- With this knob the owner sets a clock's hands from the back.
- Datum: the rear face of the back plate, z running back.
- It sits on the centre arbor, 2.46 mm in diameter, which ends at z = 6.3. A 1 mm cross hole goes through the arbor at z = 4. The arbor shifts 0.1 mm each way and turns once an hour.
- The closed door's inner face is at z = 19.2.
- A balance wheel, 20 mm across, swings 25.6 mm to one side. Its rear face is at z = 6.2, and its bracket reaches z = 9. Fingers must not touch either.
- The hands slip at 9 N mm.
- The knob must come off for cleaning, with hand tools.
- 400 a year, indoors.

The fingers must stay behind the balance, so the grip goes as far back as the door allows. It spans z = 13.3 to 18.3, 7 mm behind the balance and 0.9 mm short of the door. At 11 mm across it asks for 9 / 5.5 = 1.6 N at the rim, so a plain edge is enough.

A 5 mm stem carries the grip and leaves space round it for fingertips. It starts 0.3 mm off the plate, more than the arbor's shift, so it never rubs.

The 2.5 mm bore slips over the arbor and is 7 mm deep, 1 mm beyond the arbor's end. A 1 mm hole across both takes a 4 mm spring pin, which stays below the stem's surface and pushes out with a punch. A press fit would have to be pulled off against the fine arbor. The knob is turned from free-cutting brass rod and tumbled.

The model, in CadQuery:

```python
"""Set knob.

z runs back from the rear face of the front plate; the brief's datum, the rear face of the back plate, is at z = 31 here.
"""

import cadquery as cq

PLATE_T = 2
PLATE_GAP = 29
CENTRE_HOLES = (3, 2.5)
SEAT_BORE = CENTRE_HOLES[1]
CANNON_Z = -PLATE_T - 0.3
KNOB_Z = PLATE_GAP + PLATE_T + 0.3
SEAT_L = 6
CROSS_PIN_D = 1
CROSS_PIN_Z = (CANNON_Z - 3.7, KNOB_Z + 3.7)
KNOB_GRIP = (KNOB_Z + 13, KNOB_Z + 18)  # just inside the door, 7 behind the balance
SET_KNOB = ((5, KNOB_GRIP[0]), (11, KNOB_GRIP[1]))  # (diameter, z of its end)

(stem_d, stem_end), (grip_d, grip_end) = SET_KNOB

seat = cq.Workplane("XY", origin=(0, 0, KNOB_Z)).circle(SEAT_BORE / 2).extrude(SEAT_L + 1)
cross_pin = (
    cq.Workplane("YZ", origin=(0, 0, CROSS_PIN_Z[1]))
    .circle(CROSS_PIN_D / 2)
    .extrude(stem_d, both=True)
)

knob = (
    cq.Workplane("XY", origin=(0, 0, KNOB_Z))
    .circle(stem_d / 2)
    .extrude(stem_end - KNOB_Z)
    .union(
        cq.Workplane("XY", origin=(0, 0, stem_end))
        .circle(grip_d / 2)
        .extrude(grip_end - stem_end)
    )
    .cut(seat)
    .cut(cross_pin)
)

result = knob
```
